A valve hangs on a steel tube in front of an actuator. I need the piece that fixes that tube to the actuator's face and lets a technician free it by slackening one screw.

Datum is the actuator's face, on the output's axis. The face has a 19.05 mm boss, 0.8 mm high, with an 18 mm bearing flange on it that ends at 1.9 mm, and two 8-32 threads at (±12.7, 0), 7 mm deep. The tube is 15.875 mm across and its end also sits at 1.9 mm. A bracket on the same face has a 36 mm round notch about the axis; stay inside it. Don't reach past 17 mm, because an oven wall and its clamp follow.

The joint must hold 1.9 N m of twist, and 50 N pushed sideways 128 mm from the face. Room temperature. 500 a year.

One screw has to grip and release a smooth tube, so this is a slit ring. It is turned from 6061, then drilled, tapped and slit.

The outside is 34.9 mm, 0.55 mm clear of the bracket's notch. The ring is 15 mm thick and its 15.9 mm bore grips 13 mm of the tube, which steadies it against the side push. Holding 1.9 N m at a friction of 0.15 takes about 250 N of hoop tension, an easy load for the 6-32 pinch screw across the 1 mm slit. About 10 mm of that screw is in thread.

A recess of 19.3 x 2 mm fits over the boss and still clears it when the ring closes. The two fixing screws sit in 7.3 mm counterbores with their seats 6.35 mm from the face, so half-inch screws reach 6.35 mm into the actuator without bottoming.

CAD program (CadQuery, mm):

```python
"""Drive ring."""

import math
import cadquery as cq

INCH = 25.4
LEAD = 0.3  # lead-in chamfers and broken edges
UNC_6_32 = (3.51, INCH / 32, 2.75, 3.7)
UNC_8_32 = (4.17, INCH / 32, 3.4, 4.4)
MOUNT_PITCH = INCH
RING_D, RING_BORE, SLIT_W = 34.9, 15.9, 1
DRIVE_RING_T = 15
RING_RECESS_D, RING_RECESS_L = 19.3, 2  # still clears the boss when the ring has closed on the tube
RING_SCREW_BORE, RING_SCREW_SEAT = 7.3, 6.35
PINCH_UP, PINCH_SEAT, PINCH_BORE, DRIVE_PINCH_Z = 12.3, 5.3, 6, 8.7


def pair(radius, angle):
    """Two opposite points."""
    x, y = radius * math.cos(math.radians(angle)), radius * math.sin(math.radians(angle))
    return [(x, y), (-x, -y)]


MOUNT_SCREWS = pair(MOUNT_PITCH / 2, 0)


def pinch_cutter(z):
    """The slit of a clamp ring, and the hole for the 6-32 screw that draws it shut."""
    across = cq.Workplane("YZ", origin=(0, PINCH_UP, z))
    return (
        cq.Workplane("XY")
        .box(SLIT_W, RING_D, 2 * RING_D, centered=(True, False, True))
        .union(across.circle(UNC_6_32[0] / 2).extrude(-RING_D / 2))
        .union(across.circle(UNC_6_32[3] / 2).extrude(RING_D / 2))
        .union(across.workplane(offset=PINCH_SEAT).circle(PINCH_BORE / 2).extrude(RING_D / 2))
    )


ring = (
    cq.Workplane("XY")
    .circle(RING_D / 2)
    .circle(RING_BORE / 2)
    .extrude(DRIVE_RING_T)
    .faces("<Z")
    .workplane(origin=(0, 0, 0))
    .hole(RING_RECESS_D, RING_RECESS_L)
    .faces("<Z or >Z")
    .edges()
    .chamfer(LEAD)
    .faces(">Z")
    .workplane(origin=(0, 0, 0))
    .pushPoints(MOUNT_SCREWS)
    .cboreHole(UNC_8_32[3], RING_SCREW_BORE, DRIVE_RING_T - RING_SCREW_SEAT)
    .cut(pinch_cutter(DRIVE_PINCH_Z))
)

result = ring
```
